A lid on a flat rack box is released by fingertip, and this is the piece the finger moves. Two per box, 10,000 a year.

It lives in a pocket sunk 1.5 mm into the lid and must not stand above the lid's top. Datum: the pocket's floor, y forward, in mm. The floor is 1 thick, with a 25 x 34.5 flat centred at y 3.25. A window of 20.2 x 21.3 is cut through it, centred at y 1.65, and must stay covered.

Below the floor it has to catch a bolt by hand pressure from above, without tools. The bolt is a ring with an 18.6 x 16.6 hole centred at y 0. Its top is at z -1.2, and at each side it has a ledge 8 wide, facing down, at z -6.2.

The finger draws it 4 forward against a spring that rises from 8 to 14 N. At least 15 of depth is free below.

Acetal slides dry on coated steel and is springy enough for snap barbs, so one injection moulding makes plate, cup and catch.

The finger pulls in a cup, 16 x 14 mm at the mouth and reaching 8 mm below the pocket's floor. That gives a fingertip a wall to push 14 N against while nothing stands above the lid. Its walls are 1.3 mm, drafted 1 degree inside and out.

The plate round the cup is 24 x 29.5 mm and 1.3 mm thick, flush with the lid. It is set 1.5 mm forward, which roughly centres its travel in the pocket, and at full travel it still covers the window's rear edge.

Two pads run in the window with 0.2 mm of play at each side. Below them two barbs, 7 mm wide and 0.6 mm proud, pass through the window and the ring and catch under the ledges. Side cores in the mould form the barbs.

The model, in CadQuery:

```python
"""Latch slider."""

import cadquery as cq

T = 1
GAP = 0.3
POCKET_R = 1.5
POCKET_H = 1.5
PLAY = 0.2
PLATE, PLATE_Y = (24, 29.5), 1.5
CUP_W, CUP_L, CUP_FLAT, CUP_DEPTH, CUP_WALL = 16, 14, 11.5, 8, 1.3
CUP_OUT = (CUP_W + 2 * CUP_WALL, CUP_L + 2 * CUP_WALL)
BOLT_TOP = -T - PLAY
BOLT_RING = 5
BARB, BARB_W, BARB_Z = 0.6, 7, BOLT_TOP - BOLT_RING
DRAFT = 1


def barrel(grow=0):
    """Outline of the finger cup: flat sides and bowed ends."""
    x, y, flat = CUP_W / 2 + grow, CUP_L / 2 + grow, (CUP_FLAT + grow) / 2
    return (
        cq.Sketch()
        .arc((-x, -flat), (0, -y), (x, -flat))
        .segment((x, -flat), (x, flat))
        .arc((x, flat), (0, y), (-x, flat))
        .segment((-x, flat), (-x, -flat))
        .assemble()
        .vertices()
        .fillet(2 + grow)
    )


bottom = -CUP_DEPTH - CUP_WALL
x = CUP_OUT[0] / 2

plate = (
    cq.Workplane("XY", origin=(0, PLATE_Y, PLAY))
    .box(*PLATE, POCKET_H - PLAY, centered=(True, True, False))
    .edges("|Z")
    .fillet(POCKET_R)
    .faces(">Z")
    .edges()
    .fillet(0.4)
)
cup = (
    cq.Workplane("XY", origin=(0, 0, PLAY))
    .placeSketch(barrel(CUP_WALL))
    .extrude(bottom - PLAY, taper=DRAFT)
    .faces("<Z")
    .edges()
    .fillet(1)
)

# pads that run in the window, and barbs that catch under the bolt's ring
pads = (
    cq.Workplane("XZ")
    .moveTo(x + (BARB - T) / 2, (PLAY - T) / 2)
    .rect(BARB + T, PLAY + T)
    .polyline(
        [
            (x - T, BARB_Z),
            (x - T, BARB_Z - 2.5),
            (x - GAP, BARB_Z - 2.5),
            (x + BARB, BARB_Z - 1),
            (x + BARB, BARB_Z),
        ]
    )
    .close()
    .extrude(BARB_W / 2, both=True)
)

pocket = (
    cq.Workplane("XY", origin=(0, 0, POCKET_H))
    .placeSketch(barrel())
    .extrude(-POCKET_H - CUP_DEPTH, taper=DRAFT)
    .faces("<Z")
    .edges()
    .fillet(CUP_WALL / 2)
)

result = plate.union(cup).union(pads).union(pads.mirror("YZ")).cut(pocket)
```
